The front wheel of a small tracked machine is carried on a sliding steel tube, 70 × 140 mm outside with 5 mm walls and 10 mm corner radii. This part closes the tube's rear end and takes the thrust of two recoil springs, centred 37 mm above and below the tube's axis. Each spring is 72.5 mm across in 14.5 mm wire and presses with 12 kN when preloaded and 15 kN at full travel; a 40 mm steel rod inside it is joined to this part, holds the preload in tension, and ends the travel by butting on the plate at the spring's far end. Everything slides in a muddy beam with an 81 × 151 mm opening, and 80 parts are needed a year.

The part is a plain plate, so it is laser-cut from 10 mm S355, which welds readily to the tube and the rods.

It measures 64 × 134 mm, 3 mm inside the tube's outline all round. That leaves a ledge for a fillet weld, while the plate still overlaps the 5 mm wall by 2 mm. The 7 mm corners keep the ledge even round the tube's 10 mm radius.

The springs' mean radius is 29 mm, so the middle of the wire stays within the plate's 32 mm half width.

At rest, each rod pulls with 12 kN at 20 mm radius while the coil pushes at 29. Spread round the rod, that bends the plate to 12,000 × 9 / (π × 40) / (10² / 6) = 52 MPa. As the springs give, the rods go slack, and at full travel each spring's 15 kN runs out to the tube's two side walls, on average 12 mm away: 7,500 × 12 / 67 / (10² / 6) = 81 MPa. There the rods butt and bring any further thrust to the plate, about 18 mm from the walls: each 10 kN more on a rod adds 5,000 × 18 / 67 / (10² / 6) = 81 MPa, so the plate takes some 34 kN more on each before it reaches 355 MPa. No holes are needed, because the rods are welded to its face.

CAD program (CadQuery, mm):

```python
"""Spring seat."""

import cadquery as cq

SLIDER = (70, 140, 5)
SEAT_T = 10

result = (
    cq.Workplane("XY")
    .box(SLIDER[0] - 6, SLIDER[1] - 6, SEAT_T)
    .edges("|Z")
    .fillet(7)
)
```
